- Front of a 46 kg battery module: it closes and earths the case, and holds it in the rack. 48,000 a year.
- Datum: x from the middle, z from the case's underside, y = 0 at the posts' front.
- Posts: M6 threads at x = ±237, z = 66.5 ± 28.6. It must also fit 19 inch frames, 3U, with columns 465.1 apart. The opening is 450 wide, modules repeat every 147.5.
- Tray behind: floor top at z = 1.5, starting at y = 4; flanges at x = ±200 to ±218, z = 24.5 to 108.5. Lid underside: z = 131.8.
- Two handles of 7.9 mm rod, legs at x = ±208, z = 15.5 and 117.5; people draw the module out with up to 200 N.
- Power sockets at x = -160 and -106, z = 66.5: body 18, four M3 screws on a 22 mm square. Plugs pull with 50 N.
- Signal collars, 30 × 16, at x = 166, z = 25.5 and 107.5. Their holder enters 2 mm to the right, then slides left; its screw is at x = 166, z = 66.5.

Two hole patterns decide the width. The ears' slots are 13.5 mm long and take columns 474 or 465.1 mm apart. With 5.5 mm of metal beyond them the panel becomes 494 mm wide, more than a standard 19 inch front.

It is 1.9 mm DC01 steel. At 48,000 a year a die pierces and blanks it and draws the sockets' M3 collars, which give 3.2 mm of thread. The brake then folds it.

The upper and lower edges are folded back 12 mm. They stiffen the wide middle, which has no flange behind it, against the pull of plugs. The lower fold lies on the tray's floor, where it is welded.

The handles' legs pass through 8.1 mm holes and are welded on the back, while it is still open. The signal windows sit 2 mm to the right of the collars' final place, so the holder's collars can enter and then hook over the sheet as it slides left.

Panel and tray are welded first and then coated together. The ears' contact faces stay bare, so the four rack screws earth the whole case.

The model, in CadQuery:

```python
"""Module panel."""

import cadquery as cq

THIN = 1.21
MEDIUM = 1.52
THICK = 1.9
CLEAR = {3: 3.4, 4: 4.5, 6: 6.6}
COLLAR_H = {3: 1.3, 4: 1.5, 6: 1.9}
CASE_W = 440
MODULE_H = 133
LID_PLAY = 0.4  # a side, in bare metal
TRAY_W = CASE_W - 2 * (THIN + LID_PLAY)
TRAY_FLANGE = 22
RETURN_D, RETURN_INSET, RETURN_R, RETURN_RELIEF = 12, 2, 1, 2  # the panels' upper and lower edges are folded back
RETURN_W = TRAY_W - 2 * (TRAY_FLANGE + RETURN_RELIEF)
PANEL_W, FACE = 494, -THICK
EAR_COLUMNS, EAR_COLUMNS_19IN, EAR_ROWS, EAR_SLOT = 474, 465.1, 57.15, (13.5, 7.5)  # the slots also take an IEC 60297 19 inch rack, 3U
HANDLE_X = 208
HANDLE_SPAN = 102
HANDLE_HOLE = 8.1
MINUS_X, PLUS_X = -160, -106
FLANGE_PITCH = 22
SOCKET_HOLE = 18.5
SIGNAL_X = 166
SIGNAL_PITCH = 82
SIGNAL_PORT = (30, 16)
ROOT_R = 0.5
CLAW = 2


def span(size, middle=0):
    return middle - size / 2, middle + size / 2


def holes(points, d):
    """Cutters for round holes through the plate."""
    return cq.Workplane("XZ").pushPoints(points).circle(d / 2).extrude(THICK)


def folded(edge, z, up):
    """A return: it leaves the plate at the height edge, and its outer face lies on z; up is 1 if the metal lies above z, else -1."""
    outer_r = RETURN_R + THICK
    return (
        cq.Workplane("YZ")
        .moveTo(FACE, edge)
        .lineTo(FACE, z + up * outer_r)
        .tangentArcPoint((FACE + outer_r, z), relative=False)
        .lineTo(RETURN_D, z)
        .lineTo(RETURN_D, z + up * THICK)
        .lineTo(RETURN_R, z + up * THICK)
        .tangentArcPoint((0, z + up * outer_r), relative=False)
        .lineTo(0, edge)
        .close()
        .extrude(RETURN_W / 2, both=True)
    )


HANDLE_SPOTS = [(x, z) for x in (-HANDLE_X, HANDLE_X) for z in span(HANDLE_SPAN, MODULE_H / 2)]
FLANGE_SCREWS = [(x, z) for x in span(FLANGE_PITCH) for z in span(FLANGE_PITCH)]
SOCKETS = [(MINUS_X, MODULE_H / 2), (PLUS_X, MODULE_H / 2)]
SIGNAL_SPOTS = [(SIGNAL_X, z) for z in span(SIGNAL_PITCH, MODULE_H / 2)]

# Front plate with slotted ears
relief, head = RETURN_INSET + RETURN_R + THICK + 1, MODULE_H - RETURN_INSET
middle = cq.Workplane("XZ", origin=(0, 0, MODULE_H / 2))
ear_slots = (
    middle.rarray((EAR_COLUMNS + EAR_COLUMNS_19IN) / 2, EAR_ROWS, 2, 2)
    .slot2D(*EAR_SLOT)
    .extrude(THICK)
)
piece = middle.rect(PANEL_W, MODULE_H).extrude(THICK).edges("|Y").fillet(3).cut(ear_slots)

# Two returns, over the floor and under the lid, bear the pull on the plugs
reliefs = (
    cq.Workplane("XZ")
    .pushPoints([(0, 0), (0, MODULE_H)])
    .rect(RETURN_W + 2 * RETURN_RELIEF, 2 * relief)
    .extrude(THICK)
)
piece = (
    piece.cut(reliefs)
    .union(folded(relief, MEDIUM, 1))
    .union(folded(MODULE_H - relief, head, -1))
)

# Holes for the handles and the power sockets
piece = piece.cut(holes(HANDLE_SPOTS, HANDLE_HOLE)).cut(holes(SOCKETS, SOCKET_HOLE))

# Extruded, tapped holes; the collars stand on the far side of the sheet
screws = cq.Workplane("XZ", origin=(0, FACE, 0)).pushPoints(
    [(x + dx, z + dz) for x, z in SOCKETS for dx, dz in FLANGE_SCREWS]
)
collar_depth = THICK + COLLAR_H[3]
piece = piece.union(screws.circle((3 + THICK) / 2).extrude(-collar_depth))
piece = piece.cut(screws.circle(3 / 2).extrude(-collar_depth))

# Signal ports, and the screw hole between them
ports = (
    cq.Workplane("XZ")
    .pushPoints([(x + CLAW, z) for x, z in SIGNAL_SPOTS])
    .rect(SIGNAL_PORT[0] + 2 * ROOT_R, SIGNAL_PORT[1] + 2 * ROOT_R)
    .extrude(THICK)
    .edges("|Y")
    .fillet(1)
)
piece = piece.cut(ports).cut(holes([(SIGNAL_X, MODULE_H / 2)], CLEAR[3]))

result = piece
```
